By this part the user lifts a full water tank, 40 N, out of a robot vacuum's station. It turns on the tank's lid, which is 200.5 mm long, 199 wide and 30 high, with 12 mm corners but 36 mm at the rear outer one. Two 4 mm pins stand 3.4 mm out of the lid's sides, 128.5 mm ahead of its rear edge and 14 mm below its top. A ledge 2.5 mm wide runs round the lid 27.3 mm below the top, except from 17 mm behind the pins to 6 mm ahead, and along the front. Folded, the part should lie on the ledge and not rise above the lid; raised, it should stop at about 73°, where the hand holds it. The neighbouring tank leaves 5 mm beside the lid. Wet hands use it; 50,000 a year.

Folded, the handle should vanish into the lid's outline. So it is a U that follows the lid at 0.4 mm, 27 mm high and 4 mm thick at its lower edge. It takes 4.4 mm of the 5 mm beside the lid.

The bar at the rear is the weak place, as the pull goes across its thin side. With 40 N spread over an 80 mm hand on a 204 mm span, the moment is 40 / 4 × (204 − 40) = 1,640 N·mm. The mean thickness is 3.67 mm after draft, so the section has 27 × 3.67² / 6 = 61 mm³, and the stress is 27 MPa. PC-ABS bears that, and takes knocks.

The arms run on past the pins and end in slanted tips. These land on the ledge when the handle is up, and stop it at 73°. They don't hold it up: it still leans 17° back there, and falls onto the ledge when it is let go.

It is injection moulded. One core pin forms both pin seats in line, 0.04 mm tight; the outer one is blind, so the visible side stays closed.

CAD program (FreeCAD, mm):

```python
"""Clean handle, folded. x runs ahead from the station's back, y to the left from its middle, z up from the floor:
the lid's rear edge lies at x = 9.5, and its top at z = 451."""

import math
import FreeCAD as App
import Part
from FreeCAD import Vector

KNURL_GRIP = 0.04
LID_X, LID_Y, LID_Z, LID_R = (9.5, 210), (5, 204), (421, 451), 36
HANDLE_PIVOT = (138, 437)
HANDLE_T = 4
HANDLE_Z = 424
HANDLE_TIP_X = (145, 157)
HANDLE_PIN_D = 4
HANDLE_PIN_OUT = 3.4


def outline(*corners):
    """A wire through corners (u, v), or (u, v, radius) where they are rounded."""
    points, turns, edges = [Vector(c[0], c[1], 0) for c in corners], [], []
    for k, (p, corner) in enumerate(zip(points, corners)):
        if len(corner) < 3 or not corner[2]:
            turns.append((p, p, p))
            continue
        a = (points[k - 1] - p).normalize()
        b = (points[(k + 1) % len(points)] - p).normalize()
        half, r = a.getAngle(b) / 2, corner[2]
        middle = p + (a + b).normalize() * (r / math.sin(half) - r)
        turns.append((p + a * (r / math.tan(half)), middle, p + b * (r / math.tan(half))))
    for (start, middle, end), (after, _, _) in zip(turns, turns[1:] + turns[:1]):
        if start is not end:
            edges.append(Part.Arc(start, middle, end).toShape())
        if (after - end).Length > 1e-6:
            edges.append(Part.LineSegment(end, after).toShape())
    return Part.Wire(edges)


def lid_outline(grow=0, z=0):
    (x0, x1), (y0, y1), g = LID_X, LID_Y, grow
    wire = outline((x0 - g, y0 - g, 12 + g), (x1 + g, y0 - g, 12 + g), (x1 + g, y1 + g, 12 + g), (x0 - g, y1 + g, LID_R + g))
    wire.translate(Vector(0, 0, z))
    return wire


def handle_core(side):
    """The seats of the handle's pins: through the arm that faces the other tank, and blind in the outer one"""
    x, z = HANDLE_PIVOT
    y = LID_Y[1] + HANDLE_PIN_OUT
    return Part.makeCylinder((HANDLE_PIN_D - KNURL_GRIP) / 2, y + 60, Vector(x, side * y, z), Vector(0, -side, 0))


def make_clean_handle():
    top, (low_x, high_x) = LID_Z[1], HANDLE_TIP_X
    taper = (top - HANDLE_Z) * math.tan(math.radians(0.7))
    outer = Part.makeLoft([lid_outline(0.4 + HANDLE_T, HANDLE_Z), lid_outline(0.4 + HANDLE_T - taper, top)], True, True)
    inner = Part.makeLoft([lid_outline(0.4, HANDLE_Z), lid_outline(0.4 + taper, top)], True, True)
    handle = outer.cut(inner)

    side_view = outline((0, HANDLE_Z - 1), (low_x - 0.4, HANDLE_Z - 1, 10), (high_x + 0.4, top + 1, 5), (0, top + 1))
    side_view.rotate(Vector(0, 0, 0), Vector(1, 0, 0), 90)
    side_view.translate(Vector(0, -10, 0))
    handle = handle.common(Part.Face(side_view).extrude(Vector(0, 230, 0)))

    return handle.cut(handle_core(1))


result = make_clean_handle()
Part.show(result)
```
